The skid of an outdoor generator set is also its diesel tank. This part closes the tank from below.

- Measure from the inner face of one end plate; the other end plate's inner face is at 2,944 mm. The side walls are 1,272 mm apart inside. All four are steel, and the joints must be fuel-tight.
- Two baffles, 3 mm thick, stand on it across the full width, with their near faces at 952 and 2,002 mm. They are welded to it and to the side walls, so that it hangs from them.
- Three bars, 10 mm wide, cross beneath it and are set against its underside, centred at 477, 1,477 and 2,472 mm.
- A drain bore in one side wall is level with its upper face, so fuel must be able to reach the wall.
- Fuel stands up to 205 mm deep. On a lorry the load doubles.
- 400 a year.

The floor has to be tight, carry the fuel and stay flat enough to drain. I make it a plain rectangle of S235, 2,944 x 1,272, which welds to its steel neighbours and comes out of one 3,000 x 1,500 sheet without a seam. It has no holes, since the drain is in the wall.

Thickness is the only real choice. Fuel and plate at 2 g press with about 3.8 kPa, and the longest free span, between a bar and a baffle, is 520 mm. As a strip held at both edges, 3 mm sheet sees 3.8e-3 x 520² / 12 / 1.5 = 57 MPa and sags 1.5 mm. A 2 mm sheet would see about 125 MPa and sag 5 mm, which would work the tight seams much harder. The laser cuts the outline; nothing is folded.

CAD program (CadQuery, mm):

```python
"""Tank floor."""

import cadquery as cq

SKID_X0, SKID_X1 = 540, 3500
SKID_T = 4
END_T = 8
RAIL_L = SKID_X1 - SKID_X0 - 2 * END_T
WEB_Y = 640
TANK_Y = WEB_Y - SKID_T
TANK_T = 3

plate = cq.Workplane("XY").box(RAIL_L, 2 * TANK_Y, TANK_T, centered=(False, True, False)).translate((0, 0, -TANK_T))

result = plate
```
